Two of these side by side, 40 mm apart, make one landing leg of a camera drone. Positions are x from the aircraft's centre line and z from the ground, in mm.

- Top: M3 screws at (60, 356) and (94, 342); nothing above z = 365.
- Foot: the plate stands on a shoulder at z = 10.5, with an M3 screw at (187, 16).
- Spacers between the plates: M3 screws at (151.5, 286), (195, 200.5), (207, 106) and (191, 29).
- A cross web has two tabs, each 10 × 2 mm, centred 22 mm either side of (181, 246) on a line falling outward at 63.5°.
- A camera swings inside the legs: keep outside a 160 mm radius round (0, 124).
- Outer limit: x = 240.
- Worst landing: 410 N up at x = 182 on one plate and 330 N down on the other; with drag, 12 N fore and aft.
- Low mass matters. 1,200 a year.

The leg has to go round the swinging camera, so the plate is a curved band that bows out to about x = 218 mm and returns to the foot. It is routed from 1.2 mm 6061-T6 and anodised. Routing follows the curve without tooling, and one outline serves all four plates.

The upward load bends the plate most just beyond the outer top screw. The band is 28.6 mm deep there and the lever is 78 mm, so the stress is 410 × 78 / 164 = 195 MPa, below the alloy's yield of 276 MPa. Such thin plate could buckle, so the spacers hold it at intervals of less than 100 mm.

Fore-and-aft load bends the plate in its weak direction. That case and buckling need a test. The web's slots have round ends beyond the 10 mm tabs, so a 2 mm cutter makes them and the square tabs still enter.

The model, in CadQuery:

```python
"""Leg plate, drawn flat: x is the brief's x, y is the brief's height z, and the thickness runs along z."""

import cadquery as cq

SHEET, PLATE = 2, 1.2  # thickness of the laminate cross web and isolator plate, and of the aluminium hub plates and this plate
M3_CLEAR = 3.2
BOOM_Z = 407
HUB_GAP = 25
HUB_LOW = BOOM_Z - HUB_GAP / 2 - PLATE
ISOLATOR_GAP = 4
ISOLATOR_LOW = HUB_LOW - ISOLATOR_GAP - SHEET
DAMPER_H = 18
STRIP_TOP = ISOLATOR_LOW - DAMPER_H
SHOE_NECK_H = 5
GEAR_TOP = STRIP_TOP - SHOE_NECK_H
LEG_SOLE = 10.5
LEG_HEAD = [(59, 345), (46, 352), (46, GEAR_TOP), (87, GEAR_TOP), (109, 350), (109, 347), (154, 302), (158.5, 302)]
LEG_OUTER = [(158.5, 302), (198, 234), (217.5, 140), (214.5, 72), (196.5, LEG_SOLE)]
LEG_INNER = [(176, LEG_SOLE), (189, 65), (191, 140), (169, 219), (125, 291), (93.5, 322), (59, 345)]
LEG_SPACERS, BRACKET_SPACERS, FOOT_SCREW = [(151.5, 286), (195, 200.5), (207, 106), (191, 29)], [(60, 356), (94, 342)], (187, 16)
WEB_AT = (181, 246)
WEB_ANGLE = -63.5
WEB_TAB = 10
WEB_TAB_X = 22

outline = cq.Workplane("XY").moveTo(*LEG_HEAD[0])
for point in LEG_HEAD[1:]:
    outline = outline.lineTo(*point)
for k in range(0, len(LEG_OUTER) - 1, 2):
    outline = outline.threePointArc(*LEG_OUTER[k + 1:k + 3])
outline = outline.lineTo(*LEG_INNER[0])
for k in range(0, len(LEG_INNER) - 1, 2):
    outline = outline.threePointArc(*LEG_INNER[k + 1:k + 3])

leg = (
    outline.close()
    .pushPoints([*LEG_SPACERS, *BRACKET_SPACERS, FOOT_SCREW])
    .circle(M3_CLEAR / 2)
    .extrude(PLATE)
)

web_slots = (
    cq.Workplane("XY", origin=(*WEB_AT, 0))
    .transformed(rotate=(0, 0, WEB_ANGLE))
    .pushPoints([(-WEB_TAB_X, 0), (WEB_TAB_X, 0)])
    .slot2D(WEB_TAB + SHEET + 0.2, SHEET + 0.2)
    .extrude(PLATE)
)

result = leg.cut(web_slots)
```
